This part turns with the shaft where it leaves the gas chamber of a Roots vacuum booster. It must keep bearing oil out of clean, dry gas.

Measure from the shaft's shoulder, level with the chamber wall. The journal is 35.01 mm, and the bearing's inner ring, 46.8 across, starts at 33.5. A lock nut clamps the stack. At the gear end this part's length also enters the rotor's end gap, which shims set to 0.15 mm.

A fixed bush surrounds it: bore 45 from 0.2 to 8.5, a cone to 52 at 14.5, a drained groove of 56 up to 19.5, then bore 50.4 up to 26. Next come a room of 66 up to 29.5 and a bore of 65. Two cast-iron piston rings, 45 × 2 × 1.8, stand still in the 45 bore and seal against this part, dry.

It runs at 2900 rpm. Heat shifts it up to 0.24 mm along the bush. We need 1200 a year.

Oil creeping in from the bearing has to pass several barriers, all turned on one sleeve. First a thrower of 63 mm, 1.5 clear of the room's wall, flings it off. Then a land of 50 runs 0.2 from the bush, with a groove 2 deep as a labyrinth chamber. The land ends at 17, over the middle of the drained groove, so oil that gets through is thrown off that edge into the drain.

The two piston-ring grooves are 2.35 wide. Their 0.35 of side play exceeds the 0.24 of heat movement, so a ring can stay put while the shaft grows.

I chose 42CrMo4, turned and then nitrided, because the rings rub dry on the groove flanks. Grooves, labyrinth and bore are turned in one chucking, which keeps the 0.2 gaps even. Both ends are ground: an error in the 33.5 length shifts the 0.15 end gap, and the shims must make it up. The bore of 35.04 slides over the journal.

CAD program (OpenSCAD, mm):

```openscad
// Seal sleeve. From the chamber outward: two piston ring grooves, an edge that flings creeping oil into the bush's catch groove, a labyrinth, and the thrower.

$fn = 96;

BREAK = 0.5;
CHAMFER = 1;
JOURNAL = 35;
SLEEVE_L = 33.5;
SEAL_LAND = 26;
RING_D = 45;
RING_W = 2;
RING_ZS = [1.5, 5.5];
RING_PLAY = 0.35;
CATCH_AT = 17;
LABYRINTH_R = 25;
LABYRINTH_GAP = 0.2;
LABYRINTH_PLAY = 0.6;
CHAMBER_AT = 21.5;  // the groove in the labyrinth
CHAMBER = 2;
COLLAR_D = 44;
SLEEVE_PLAY = 0.04;
THROWER_D = 63;
THROWER_T = 2;
THROWER_CONE = 4;

bore = (JOURNAL + SLEEVE_PLAY) / 2;
collar = COLLAR_D / 2;
land = RING_D / 2 - LABYRINTH_GAP;

function groove(r, z, wide) = [[r, z], [r - CHAMBER, z], [r - CHAMBER, z + wide], [r, z + wide]];

rings = [for (z = RING_ZS) each groove(land, z, RING_W + RING_PLAY)];
labyrinth = [
    [land, CATCH_AT],
    [LABYRINTH_R, CATCH_AT],
    each groove(LABYRINTH_R, CHAMBER_AT, CHAMBER),
    [LABYRINTH_R, SEAL_LAND + LABYRINTH_PLAY]
];
thrower = [
    [THROWER_D / 2, SEAL_LAND + LABYRINTH_PLAY],
    [THROWER_D / 2, SEAL_LAND + THROWER_T],
    [collar, SEAL_LAND + THROWER_T + THROWER_CONE]
];

// A section of (radius, z), revolved about Z.
rotate_extrude()
    polygon([
        [bore, CHAMFER],
        [bore + CHAMFER, 0],
        [land, 0],
        each rings,
        each labyrinth,
        each thrower,
        [collar, SLEEVE_L - BREAK],
        [collar - BREAK, SLEEVE_L],
        [bore + BREAK, SLEEVE_L],
        [bore, SLEEVE_L - BREAK]
    ]);
```
